A bicycle freehub must be held to an aluminium wheel shell so that a shop can take it off with a standard 10 mm hexagon key. The freehub's steel core has a 15.2 mm bore; its outer end face, up to 18.8 mm across, is the datum. The shell's M15 x 1 thread lies 34 to 52 mm inward from it. A fixed axle runs through the middle, with a 10 mm thread that must pass during assembly. The fastener goes in through a 17.8 mm hole in a dust cap, and bearing balls begin 2.3 mm outside the datum. Lobes carry the drive torque, but the wheel load puts 480 N on the core 28 mm beyond the shell's end, with chain pull on top, and the joint must stay shut. 200,000 a year.

The axle has to pass through the fastener, so it is a hollow bolt with a 10.3 mm bore, 0.15 mm clear of the axle's thread all round. The wheel load alone tries to tip the core with 480 N x 28 mm = 13.4 N m, so the bolt needs real preload through a thin wall. I use 23MnB4, cold formed hollow, thread rolled and tempered to class 10.9. Its 50 mm shank puts 16 mm of thread into the aluminium, more than its own diameter. The head is 17.6 mm across, to pass the cap's hole, and 2 mm thick, to stay 0.3 mm below the balls. The 10.15 mm hexagon is slightly smaller than the bore, so only its six corners are formed, 8 mm deep. At those corners the shank keeps 1.6 mm of wall.

The part in OpenSCAD (millimetres):

```openscad
// Fixing bolt.

$fn = 96;

THREAD_LEAD = 0.6;
BOLT_D = 15;
BOLT_L = 50;
BOLT_HEAD_D = 17.6;
BOLT_HEAD_T = 2;
// for a standard 10 mm hexagon key
BOLT_BORE = 10.3;
BOLT_AF = 10.15;
BOLT_SOCKET = 8;
END_CHAMFER = 0.5;
eps = 0.01;

BOLT_HEAD = [
    [BOLT_D / 2, 0],
    [BOLT_HEAD_D / 2, 0],
    [BOLT_HEAD_D / 2, BOLT_HEAD_T - END_CHAMFER],
    [BOLT_HEAD_D / 2 - END_CHAMFER, BOLT_HEAD_T],
    [BOLT_BORE / 2, BOLT_HEAD_T]
];

module socket() {
    translate([0, 0, BOLT_HEAD_T - BOLT_SOCKET])
        cylinder(d = BOLT_AF / cos(30), h = BOLT_SOCKET + eps, $fn = 6);
}

module bolt() {
    difference() {
        rotate_extrude()
            polygon(concat(
                [
                    [BOLT_BORE / 2, -BOLT_L],
                    [BOLT_D / 2 - THREAD_LEAD, -BOLT_L],
                    [BOLT_D / 2, THREAD_LEAD - BOLT_L]
                ],
                BOLT_HEAD
            ));
        socket();
    }
}

bolt();
```
